- Removable front cover of a robot's bell-shaped skirt. Behind it are sensor, motor driver and front casters.
- Datum: floor and the robot's vertical axis.
- Skin to follow, as half width / front depth in mm: 297/297 at 165 high, 287/282 at 276, 267/257 at 393, 240/221 at 509, 207/183 at 626, 189/168 at 690, 179/171 at 730.
- Lower edge: at a sensor slit's ceiling, 197 mm high.
- Upper edge: an arc, 668 mm high in the middle and 722 at the sides.
- Side edges: arches, 196 mm from the middle at 334 high and 225 at 560.
- Above the arches it meets the skirt's fixed back, at the plane through the axis that parts front from back; seam 0.3 mm.
- Behind the arches lie fixed strips, 3.1 mm under the skin; behind the waist a band, 4 mm under it.
- It comes off 12 mm upward, then forward.
- Knocks of 40 N, cleaning agents.
- 120 a year.

A curved cover about 450 mm wide and 525 mm high, at 120 a year, suits vacuum forming: one simple mould, then a router for the outline. Every level is widest at the side seam, so the shell leaves the mould straight forward. ABS forms well and takes paint.

The wall is 3 mm. With its outer face on the skin line, it would sit 0.1 mm from the strips and scrape their paint each time it comes off. The whole shell therefore stands 0.4 mm proud, which opens the gap to 0.5 mm behind the arches and 1.4 mm at the waist.

The shell has no holes or ribs. Whatever holds it can be bonded inside, so the visible face stays clean and the mould plain. It ends 0.15 mm short of the middle plane, half of a 0.3 mm seam to the back.

The part in CadQuery (millimetres):

```python
"""Skirt front. It lifts off, to get at the lidar, the driver and the front casters."""

import math
import cadquery as cq

WALL = 3
SEAM = 0.3
PANEL_PLAY = 0.4
BODY = [(65, 300, 300, 300), (115, 299, 299, 299), (165, 297, 297, 297), (276, 287, 282, 282), (393, 267, 257, 256),  # z, half width, front, back
        (509, 240, 221, 220), (626, 207, 183, 181), (690, 189, 168, 161), (730, 179, 171, 152), (775, 176, 182, 154), (825, 185, 194, 160),
        (890, 199, 205, 166), (980, 210, 211, 172), (1090, 212, 210, 177), (1200, 204, 200, 174), (1300, 190, 184, 164), (1409, 184, 178, 158)]
BODY_STEP, REACH = 32, 320
HEM_R = 300
HEM_TOP = 89
SLIT_TOP = 197
ARCH = [(186, HEM_TOP), (196, 334), (225, 560)]  # the skirt's edge round a side panel: x, z
SKIRT_EDGE = {"front": 668, "side": 722}  # heights of the saddle-shaped edges beside the waist band


def sin(degrees):
    return math.sin(math.radians(degrees))


def cos(degrees):
    return math.cos(math.radians(degrees))


def loop(points):
    """A closed smooth curve through points, at even steps."""
    return cq.Wire.assembleEdges([cq.Edge.makeSpline(points, periodic=True, parameters=list(range(len(points) + 1)))])


BODY_CURVE = cq.Edge.makeSpline([cq.Vector(*row[1:]) for row in BODY], parameters=[row[0] for row in BODY])._geomAdaptor()


def girth(z, depth=0):
    """Half width, front and back of the body at height z, depth under its skin."""
    return [size - depth * math.hypot(1, slope) for size, slope in zip(BODY_CURVE.Value(z).Coord(), BODY_CURVE.DN(z, 1).Coord())]


def skin_point(z, angle, depth=0):
    """A point of the body; the angle runs from the front toward the left."""
    half, front, back = girth(z, depth)
    return cq.Vector(half * sin(angle), -(front if cos(angle) > 0 else back) * cos(angle), z)


def skirt(depth, seam=180):
    levels = range(BODY[0][0], 760 + BODY_STEP, BODY_STEP)
    return cq.Workplane(obj=cq.Solid.makeLoft(
        [loop([skin_point(z, seam + angle, depth) for angle in range(0, 360, 15)]) for z in levels]))


def skirt_outline():
    """What lies between the two arches and under the waist, run through the front half of the body."""
    (foot_x, foot_z), (mid_x, mid_z), (top_x, top_z) = ARCH
    half, rim, dip = girth(SKIRT_EDGE["side"])[0] + 1, SKIRT_EDGE["side"], SKIRT_EDGE["front"]
    return (
        cq.Workplane("XZ", origin=(0, -SEAM / 2, 0))
        .moveTo(foot_x, foot_z)
        .threePointArc((mid_x, mid_z), (top_x, top_z))
        .lineTo(top_x + 8, top_z + 50)
        .lineTo(top_x + 8, rim)
        .lineTo(half, rim)
        .threePointArc((0, dip), (-half, rim))
        .lineTo(-top_x - 8, rim)
        .lineTo(-top_x - 8, top_z + 50)
        .lineTo(-top_x, top_z)
        .threePointArc((-mid_x, mid_z), (-foot_x, foot_z))
        .close()
        .extrude(REACH)
    )


below_slit = cq.Workplane("XY").box(3 * HEM_R, 3 * HEM_R, 2 * SLIT_TOP)

result = (
    skirt_outline()
    .cut(below_slit)
    .intersect(skirt(-PANEL_PLAY))
    .cut(skirt(WALL - PANEL_PLAY))
)
```
